- 3,000 a year of the input gear for a valve's planetary drive.
- It sits on a stepper motor's shaft, 5 mm in diameter. A flat 2 mm from the shaft's centre runs from 2.5 to 10 mm ahead of the motor's face, where the shaft ends.
- It drives three acetal planets at once: 24 teeth, module 0.5, pressure angle 20°, centres 10.5 mm from the axis, teeth from 2.7 to 10.2 mm ahead of the motor's face. They roll in a fixed ring of 66 teeth.
- Free length: from the motor's pilot at 2 mm to the planet carrier at 10.7 mm.
- Torque: 0.38 N m with the motor stalled, in both directions.
- The gears run in grease, in short moves that reverse each time.

The centre distance settles the tooth count: 2 × 10.5 / 0.5 − 24 = 18. Eighteen teeth at 20° are also just enough to avoid undercut. The pitch diameter is 9 mm.

At a stall each planet takes 380 / (3 × 4.5) = 28 N. Over the 7.3 mm of shared width this bends the sun's teeth with 28 / (7.3 × 0.5 × 0.31) = 25 MPa, which is little for steel. The bore decides the material. The edge of the shaft's flat lies only 1.5 mm off centre, so the torque pushes there with about 380 / 1.5 = 250 N, and a plastic bore would creep and work loose.

The bore is 5.01 mm, with its flat 2.01 mm from the centre, so the gear slips on to the shaft. A press fit of 0.03 mm would be too tight: on a steel shaft it asks 193,000 × 0.03 / 5 = 1,160 MPa of the bore, and soft 303 yields at about 240 MPa, so the gear would yield and could gall halfway on. Instead it is bonded on with retaining compound, put in the bore so that the shaft pushes any excess away from the motor. At a stall the bond carries 380 / (2.5 × 94 mm²) = 1.6 MPa, and such compounds hold well over 10 MPa. The gear is 7.5 mm wide and uses the shaft's whole flat. About 1.4 mm of metal remains between bore and tooth roots.

It has no hub or collar, so the hob runs out freely at both ends. 303 cuts easily and needs no coating. The teeth are thinned by 0.06 mm for backlash.

The model, in CadQuery:

```python
"""Sun gear, built along z from its rear face, which sits 2.5 mm ahead of the motor's face."""

from math import acos, cos, degrees, pi, radians, sin, sqrt, tan
import cadquery as cq

MOTOR_SHAFT_D = 5
MOTOR_FLAT = 2
MODULE = 0.5
PRESSURE_ANGLE = 20
BACKLASH = 0.06
SUN_TEETH = 18
SUN_W = 7.5
SUN_BORE = MOTOR_SHAFT_D + 0.01  # slips on and is bonded with retaining compound
SUN_FLAT = MOTOR_FLAT + 0.01


def polar(r, angle):
    return r * cos(radians(angle)), r * sin(radians(angle))


def gear_outline(teeth, addendum=1, dedendum=1.25, backlash=BACKLASH):
    """Involute teeth, the first on +x."""
    pitch_r, alpha = MODULE * teeth / 2, radians(PRESSURE_ANGLE)
    base_r, tip_r, root_r = pitch_r * cos(alpha), pitch_r + addendum * MODULE, pitch_r - dedendum * MODULE

    def flank(r, middle, side):
        roll = acos(min(base_r / r, 1))
        half = (pi * MODULE / 2 - backlash) / (2 * pitch_r) + tan(alpha) - alpha - tan(roll) + roll
        return polar(r, middle + side * degrees(half))

    outline = cq.Workplane("XY").moveTo(*flank(root_r, 0, -1))
    for k in range(teeth):
        middle = 360 * k / teeth
        outline = (
            outline
            .threePointArc(flank(pitch_r, middle, -1), flank(tip_r, middle, -1))
            .lineTo(*flank(tip_r, middle, 1))
            .threePointArc(flank(pitch_r, middle, 1), flank(root_r, middle, 1))
        )
        if k < teeth - 1:
            outline = outline.lineTo(*flank(root_r, middle + 360 / teeth, -1))
    return outline.close()


def d_outline(d, flat):
    """A round with a flat on +y."""
    x = sqrt((d / 2) ** 2 - flat**2)
    return cq.Workplane("XY").moveTo(x, flat).threePointArc((0, -d / 2), (-x, flat)).close()


sun = (
    gear_outline(SUN_TEETH)
    .extrude(SUN_W)
    .cut(d_outline(SUN_BORE, SUN_FLAT).extrude(SUN_W))
)

result = sun
```
